- The panel of a satellite's fold-out solar flap, with cells on both faces. Four a year.
- Datum: the hinge axis, in the panel's middle plane.
- Cells: a string on film, 181 square and about 0.9 thick, for each face.
- Two hinge cheeks lie against the side edges, 200 apart, each with M2.5 screws 18 and 32 out from the axis.
- The panel may start 9 from the axis, and its free edge must lie at 207.
- For launch a 3 mm release pin enters the free edge squarely by 7 mm, in the middle plane, 72 to one side of the centreline. A rubber pad presses on the face there, up to 4 mm in from the edge.
- Load: 50 N by hand on the free edge. Keep it light.

The edges set the thickness. An M2.5 thread and a 3.2 mm pin hole both go into them, and 6 mm plate leaves 1.4 above and below the hole.

Each face has a bed 182 square and 1 deep, so the film finds its place and the rim shields its edges. That leaves a 4 mm web and a rim 8 wide at the ends and 9 at the sides. The rim holds the 7 mm threads, the pin's 7.5 mm hole and the rubber pad's seat, so none of them reaches the cells. The pin's hole has a lead-in.

With 50 N on the free edge the web alone sees 50 × 198 / (182 × 4² / 6) = 20 MPa, so 6061-T6 is ample. The tray weighs 0.46 kg. It is milled from both sides, with the plate held down by tape, as clamps would bow it. The edge holes are drilled in a jig.

The model, in CadQuery:

```python
"""Flap tray, drawn about its own middle: the hinge axis runs along y at x = -108."""

import cadquery as cq

PITCH = {2: 0.4, 2.5: 0.45, 3: 0.5, 4: 0.7, 5: 0.8, 6: 1, 8: 1, 10: 1.5, 16: 1}  # M8 and M16 are fine threads
BORE_LEAD_IN = 0.8
PANEL = 198
PANEL_T = 6
PANEL_FIELD = 182
PANEL_RECESS = 1
FLAP_W = 200
FLAP_ROOT = 9
CHEEK_SCREWS = (18, 32)
FLAP_CATCH_T = -72
FLAP_EYE_DEEP = 7.5
PIN_EYE = 3.2
BOTH = (-1, 1)


def drill(body, plane, places, d, depth):
    return body.copyWorkplane(cq.Workplane(plane)).pushPoints(places).hole(d, depth)


def tap(body, plane, places, m, depth):
    """A blind thread, with the core hole two pitches deeper."""
    body = drill(body, plane, places, m, depth)
    return drill(body, plane, places, round(m - PITCH[m], 2), depth + 2 * PITCH[m])


def fitted_bore(body, plane, places, d, depth):
    """A reamed bore with a lead-in at its mouth."""
    return (
        body.copyWorkplane(cq.Workplane(plane))
        .pushPoints(places)
        .cskHole(d, d + 2 * BORE_LEAD_IN, 90, depth)
    )


OUT = (1, 0, 0)

tray = cq.Workplane("XY").box(PANEL, FLAP_W, PANEL_T)
recess = cq.Workplane("XY").box(PANEL_FIELD, PANEL_FIELD, PANEL_RECESS).edges("|Z").fillet(3)
for s in BOTH:
    tray = tray.cut(recess.translate((0, 0, s * (PANEL_T - PANEL_RECESS) / 2)))
    side = cq.Plane(origin=(0, s * FLAP_W / 2, 0), xDir=(1, 0, 0), normal=(0, s, 0))
    tray = tap(tray, side, [(x - FLAP_ROOT - PANEL / 2, 0) for x in CHEEK_SCREWS], 2.5, 7)

edge = cq.Plane(origin=(PANEL / 2, 0, 0), xDir=(0, 1, 0), normal=OUT)
tray = fitted_bore(tray, edge, [(FLAP_CATCH_T, 0)], PIN_EYE, FLAP_EYE_DEEP)

result = tray
```
